The lid of an underwater electrical box needs stiffening across its middle. It is 4 mm steel sheet on a flat border 6 mm thick. The border's underside is the datum, and its opening is 366 mm across and 450 mm long.

Seen in section across the opening, the sheet's inner face is level for 102 mm each side of the centre, at a height of 34 mm. It then bends with a 5 mm inner radius and slopes down at 18° to the border. Below the datum the space belongs to the electrics.

At 10 m depth the water presses on the lid with 1 bar. Count half of the opening's length as carried here. The lid must also be earthed: give its wire's M4 ring terminal a fixing that can be reached with the lid laid aside. One per box, 120 a year.

The strip to be carried is 225 mm long, so the load is 22.5 N/mm over a 366 mm span: 22.5 × 366² / 8 = 377 N m at the middle. A plate on edge suits that, and the lid's own slope gives it depth where the moment is greatest.

The rib is 6 mm S235, laser-cut to follow the sheet's inner face. It is 34 mm deep in the middle and just under 8 mm at the ends, with a straight lower edge on the datum, clear of the electrics.

On its own it would yield: 377,000 / (6 × 34² / 6) = 326 MPa. It therefore has to be welded to the sheet. With 100 mm of the 4 mm sheet working along, the modulus is about 2,330 mm³ and the stress 162 MPa. A pressure test must confirm it.

An M4 thread through the rib, 120 mm from the centre, takes the earth wire without piercing the lid.

The part in OpenSCAD (millimetres):

```openscad
// Lid rib, drawn lying flat: x runs across the opening from its centre, y is height and z the plate's thickness. The border's underside, the datum, is at y = RIM_Z = 508.

$fn = 96;
eps = 0.01;

GASKET_GAP = 4;
BOX_Z = [330, 496];
BEND_R = 5;
FLANGE = [438, 522];
FLANGE_T = 8;
RIM_T = 6;
RIM_W = 36;
RIM_Z = BOX_Z[1] + FLANGE_T + GASKET_GAP;
HIP = 18;
HIP_RUN = 90;
LID_TOP = [202, 286];
LID_RIB_T = 6;
LID_EARTH = [-120, RIM_Z + 13];
LID_EARTH_D = 4;  // M4

HIP_KNUCKLE = [BEND_R * sin(HIP), BEND_R * (1 - cos(HIP))];
LID_Z = RIM_Z + RIM_T + HIP_KNUCKLE[1] + HIP_RUN * sin(HIP);

end = FLANGE[0] / 2 - RIM_W;
knuckle = LID_TOP[0] / 2 + BEND_R * tan(HIP / 2);
eave = LID_Z - (end - knuckle) * tan(HIP);

// The rounded corner between the flat top and a hip; side is 1 or -1.
function bend(side, steps = 6) = [
    for (i = [0 : steps])
        let (a = HIP * (side > 0 ? steps - i : i) / steps)
            [side * (LID_TOP[0] / 2 + BEND_R * sin(a)), LID_Z - BEND_R + BEND_R * cos(a)]
];

module outline() {
    polygon(concat(
        [[end, RIM_Z], [end, eave]],
        bend(1),
        bend(-1),
        [[-end, eave], [-end, RIM_Z]]
    ));
}

// Threads are plain, at their major diameter.
module tapped(at, size, depth) {
    translate([at[0], at[1], -eps])
        cylinder(d = size, h = depth + 2 * eps);
}

difference() {
    linear_extrude(LID_RIB_T) outline();
    tapped(LID_EARTH, LID_EARTH_D, LID_RIB_T);
}
```
